Fixed half of a hand-set, locking wrist for an artificial arm. Origin: middle of the hand's wrist face; y to the fingers; angles from the back of the hand toward the thumb.

1. Turning half: rim of 28.8 mm radius that ends at y -7; journal of 26 mm radius, y -7 to -11; body of 21 mm radius to y -16; hub of 12 mm radius through to y -20.3, where a retainer of 16 mm radius is screwed on.
2. Lock: five teeth at 1/51 turn, between radii 21.6 and 23.2, y -11.5 to -15.9, move inward to release.
3. The retainer's lug, 18 degrees wide and 15 to 18.6 mm from the axis and at y -20.7 to -23.7, must stop at -30 and 150 degrees.
4. Forearm: a nose of 25.85 mm radius ends at y -20, with eight radial 2.9 mm tapping screws at y -27, every 45 degrees from -12.5. It must go on one way only, keyed at -35 degrees. The nose is bored to 19 mm radius as far as y -24.4, and ends at a shoulder at y -34.2.
5. Covers outside: radius 29.2 at y -7, 31 at y -24.
6. Loads: 100 N pull, 2.8 N m twist, 8 N m bending.
7. Yearly need: 300.

The part is a bearing, an internal gear and a coupling in one ring. Printed in PA12 powder, the 51 tooth gaps come with the shape and need no gear cutting. Nylon also runs on nylon without grease at hand speed.

The journal turns in a bore of 26.3 mm radius, with 0.3 mm of play for the print's error. An inner flange, 3.8 mm thick, is caught between the turning half and its retainer. The retainer overlaps it from radius 12.3 to 16. Bending loads that overlap most: 8 N m on a lever of some 40 mm makes 200 N.

The twist gives 2.8/0.0225 = 124 N at the teeth, shared by five, and some 5 mm of solid ring backs them. The teeth move straight in, not each along its own radius, so with 0.2 mm of play in the gaps the outer two would pass the mouths with only 0.02 mm a side, and a powder print errs by 0.1 mm or more. Ring and teeth are both printed, so their errors add up to 0.2 mm or more. Play of 0.4 mm would leave 0.12 mm, which is still too little. So the gaps have 0.6 mm, which leaves 0.22 mm a side. The price is that the locked hand can turn some 0.8 degrees each way, where 0.2 mm would allow 0.3. If a pair errs by more and rubs, the outer flanks of those two teeth are filed back; four teeth then bear the twist either way, with 31 N each. The ring's own teeth are 0.4 mm wide at their tips and 1.3 mm at their roots. There 31 N on a lever of 1.4 mm, over 4.4 mm of length, makes some 35 MPa, and PA12 bears some 45. A rib behind the flange runs from 159 to 321 degrees. Its ends meet the lug after 180 degrees of travel.

The skirt over the nose is 3.3 mm thick. It keeps 2 mm under the screw heads. One 4 mm wide key sets the angle.

The part in build123d (millimetres):

```python
"""Wrist base."""

import math
from build123d import *

SUB = Mode.SUBTRACT
FOOT = (Align.CENTER, Align.CENTER, Align.MIN)
HEAD = (Align.CENTER, Align.CENTER, Align.MAX)
LARGE_CLEAR = 3.2
LARGE_SEAT = 6.2
RING_Y = -7
JOURNAL_R, JOURNAL_Y, WRIST_PLAY = 26, -11, 0.3
LOCK_TEETH = 51
LOCK_R = (21.6, 23.4)
LOCK_Y = -16
FLANGE_Y = -20
HUB_RADIUS = 12
RETAINER_R = 16
BASE_R, SKIRT_R, SKIRT_Y = 28.5, 29.3, -34
WRIST_SCREW_Y, WRIST_SCREW_R = -27, 28
SEAM_ANGLE = -35  # of the covers' seam
CROOK = 150  # angle of the elbow's crook, which is up when the elbow is bent
WRIST_SCREWS = tuple(SEAM_ANGLE + 22.5 + 45 * k for k in range(8))
WRIST_RANGE = (CROOK - 180, CROOK)  # from palm up, through thumb up, to palm down
BASE_KEY = (4, 22, 3)
STOP_HALF, STOP_H = 9, 3.4  # half the angle of the retainer's lug; its height, and that of the rib that stops it
NOSE_BORE_R = 19


def outward(angle):
    return Vector(math.sin(math.radians(angle)), 0, math.cos(math.radians(angle)))


def radial(angle, y=0.0, r=0.0):
    """The plane at radius r from the arm's axis that faces outward at this angle, with y along the arm."""
    return Plane(outward(angle) * r + Vector(0, y, 0), outward(angle + 90), outward(angle))


def across(y):
    """The plane across the arm at y, drawn in x and z; it faces the elbow."""
    return Plane.XZ.offset(-y)


def slab(x, y, z):
    """The block between two values of each of x, y and z."""
    return Solid.make_box(x[1] - x[0], y[1] - y[0], z[1] - z[0], Plane((x[0], y[0], z[0])))


def prism(plane, points, low, high):
    """A polygon of the plane, drawn out from low to high along its normal."""
    return Solid.extrude(Face(Wire.make_polygon([plane.from_local_coords((u, v, low)) for u, v in points])), plane.z_dir * (high - low))


def turned(points, axis=Axis.Z):
    """A profile of (radius, position) turned about the z or the y axis."""
    return Solid.revolve(Face(Wire.make_polygon([Vector(r, 0, 0) + axis.direction * h for r, h in points])), 360, axis)


def both(width):
    return -width / 2, width / 2


def lock_tooth(angle, play):
    """A tooth of the lock button, or with play its gap in the ring, in x and z."""
    step = 360 / LOCK_TEETH
    corners = ((LOCK_R[0] - 0.3, -0.33), (LOCK_R[1] - 0.2 + play, -0.17), (LOCK_R[1] - 0.2 + play, 0.17), (LOCK_R[0] - 0.3, 0.33))
    return [(r * math.sin(a := math.radians(angle + part * step) + math.copysign(play / 2 / r, part)), r * math.cos(a)) for r, part in corners]


def base_key(play):
    wide, inner, high = BASE_KEY
    return radial(SEAM_ANGLE) * slab(both(wide + 2 * play), (FLANGE_Y - high - play, FLANGE_Y + 1), (inner - play, JOURNAL_R + 0.4))


def sector(r0, r1, a0, a1, y0, y1):
    profile = Face(Wire.make_polygon([outward(a0) * r + Vector(0, y, 0) for r, y in ((r0, y0), (r1, y0), (r1, y1), (r0, y1))]))
    return Solid.revolve(profile, a1 - a0, Axis.Y)


face, bore = RING_Y - 0.02, JOURNAL_R + WRIST_PLAY
with BuildPart() as base:
    add(turned([(bore + 0.4, face), (BASE_R - 0.3, face), (BASE_R, face - 0.3), (BASE_R, -10), (SKIRT_R, -16), (SKIRT_R, SKIRT_Y), (JOURNAL_R + 0.6, SKIRT_Y), (JOURNAL_R, SKIRT_Y + 0.6),
                (JOURNAL_R, FLANGE_Y), (HUB_RADIUS + WRIST_PLAY, FLANGE_Y), (HUB_RADIUS + WRIST_PLAY, LOCK_Y - 0.6), (HUB_RADIUS + 0.6, LOCK_Y - 0.2), (LOCK_R[0], LOCK_Y - 0.2),
                (LOCK_R[0], JOURNAL_Y - 0.3), (bore, JOURNAL_Y - 0.3), (bore, face - 0.4)], Axis.Y))
    add([prism(across(JOURNAL_Y), lock_tooth(k * 360 / LOCK_TEETH, 0.6), 0, JOURNAL_Y - LOCK_Y + 0.2) for k in range(LOCK_TEETH)], mode=SUB)  # internal gear, with play for teeth that move straight in
    add(sector(RETAINER_R + 0.4, NOSE_BORE_R - 0.3, WRIST_RANGE[1] + STOP_HALF, WRIST_RANGE[0] + 360 - STOP_HALF, FLANGE_Y + 1, FLANGE_Y - STOP_H))  # the ends of this rib are the stops
    add(base_key(0))
    for a in WRIST_SCREWS:
        with Locations(radial(a, WRIST_SCREW_Y, WRIST_SCREW_R)):
            Cylinder(LARGE_SEAT / 2, 3, align=FOOT, mode=SUB)
            Cylinder(LARGE_CLEAR / 2, 4, align=HEAD, mode=SUB)
    add([radial(a + step) * slab(both(0.8), (-22, -9), (BASE_R - 0.4, 35)) for a in range(20, 380, 24) for step in (0, 7)], mode=SUB)  # grip lines

result = base.part
```
